Inside a hollow foam glider wing, a rib is wanted behind the spar at 368 mm from the centreline. It supports the wing's skins and also closes the inner end of a box into which resin is poured round a joiner socket.

Datum: y aft from the nose, z up from the foam's flat underside.

- Spar web: rear face at y = 681.5.
- Spar caps: both reach back to y = 702.5. Between them z is free from 3.8 to 27.6.
- Lower skin: upper face at z = 3.
- Foam roof: z = 28.4 at y = 704, 21.8 at 768, and 8.4 at 832, where the hollow ends. That last corner is rounded to a 5 mm radius.
- A three-core servo lead, about 4 mm across, passes at y = 740, z = 11.5.

The air load on it is about 8 N in a 4 g pull-up. Make two a year, one for each wing side.

With only 8 N of air load, stiffness in handling and a good glue edge decide this rib, not strength. I take 3 mm plywood and laser-cut it. The profile then follows the sloping foam roof without any fitting by hand.

Behind the caps the rib fills the hollow's full height and ends at y = 832. At the front a tongue reaches between the caps to the web. It is 23.5 mm high, with 0.15 mm for glue above and below. The tongue does two jobs: it ties the rib to web and caps, and it dams the resin box.

One 10 mm hole at y = 740, z = 11.5 lets the lead through with room to pull it. It leaves 3.5 mm of wood above the lower skin. I add no lightening holes, as the rib is already small.

The model, in CadQuery:

```python
"""Socket rib, drawn flat: x is the brief's y, y is the brief's z, and z = 0 is the middle of the ply."""

import cadquery as cq

GLUE = 0.15  # bond line
PLY = 3
FOIL = [(0, 2.8), (1.25, 4.85), (2.5, 5.9), (5, 7.3), (10, 9), (20, 10.75), (30, 11.2), (40, 10.9), (50, 9.95), (60, 8.45), (68, 6.8), (100, 0)]
EDGE_T = 1.5  # trailing edges are blunt
JOINT_X, JOINT_LE, TE_Y = 520, 618, 858
ROOT = (55, 576, 941, 0.87)
CENTRE = [ROOT, (460, JOINT_LE, TE_Y, 0.82), (JOINT_X, JOINT_LE, TE_Y, 0.76)]
WALL, SKIN = 2.5, 3
ROOM_R = 5
SPAR_Y, CAP_W, CAP_T, SEAT_W = 690, 25, 0.8, 28
SOCKET_L = 150
BOX_W = 17  # between web and box plate
WEB_Y = SPAR_Y - (BOX_W + PLY) / 2
SOCKET_RIB_X = SOCKET_L + 0.5 + PLY / 2  # from the joint
LEAD_Y, LEAD_Z, LEAD_HOLE = 740, 11.5, 10


def between(rows, x):
    """The row at x, on the straight line between its neighbours."""
    a, b = next(pair for pair in zip(rows, rows[1:]) if pair[1][0] >= x)
    return [u + (v - u) * (x - a[0]) / (b[0] - a[0]) for u, v in zip(a, b)]


def room_row(x, le, te, end, seat=(SPAR_Y - SEAT_W / 2, SPAR_Y + SEAT_W / 2)):
    """The hollow at a station: x, the height of the spar's seat, y and z of its knee and rear corner, and the seat's rear edge."""
    def ceiling(y):
        return EDGE_T + between(FOIL, 100 * (y - le) / (te - le))[1] * (te - le) / 100 - WALL
    rear = le + end * (te - le)
    knee = (seat[1] + rear) / 2
    return x, min(map(ceiling, seat)), knee, ceiling(knee), rear, ceiling(rear), seat[1]


CENTRE_ROOM = [room_row(*row) for row in CENTRE]

x = JOINT_X - SOCKET_RIB_X
_, seat, knee, knee_z, rear, rear_z, seat_rear = between(CENTRE_ROOM, x + PLY / 2)

# The rib behind the spar caps, with the hole for the leads
front = SPAR_Y + CAP_W / 2 + GLUE
rib = (
    cq.Workplane("XY")
    .polyline([(front, SKIN), (rear, SKIN), (rear, rear_z), (knee, knee_z), (seat_rear, seat), (front, seat)])
    .close()
    .moveTo(LEAD_Y, LEAD_Z)
    .circle(LEAD_HOLE / 2)
    .extrude(PLY / 2, both=True)
    .edges("|Z").edges(">X").edges(">Y")
    .fillet(ROOM_R)
)

# What reaches between the caps to the web
tongue_x, tongue_y = WEB_Y + PLY / 2, SKIN + CAP_T + GLUE
tongue = (
    cq.Workplane("XY")
    .moveTo(tongue_x, tongue_y)
    .rect(SPAR_Y + CAP_W - tongue_x, seat - CAP_T - GLUE - tongue_y, centered=False)
    .extrude(PLY / 2, both=True)
)

result = rib.union(tongue)
```
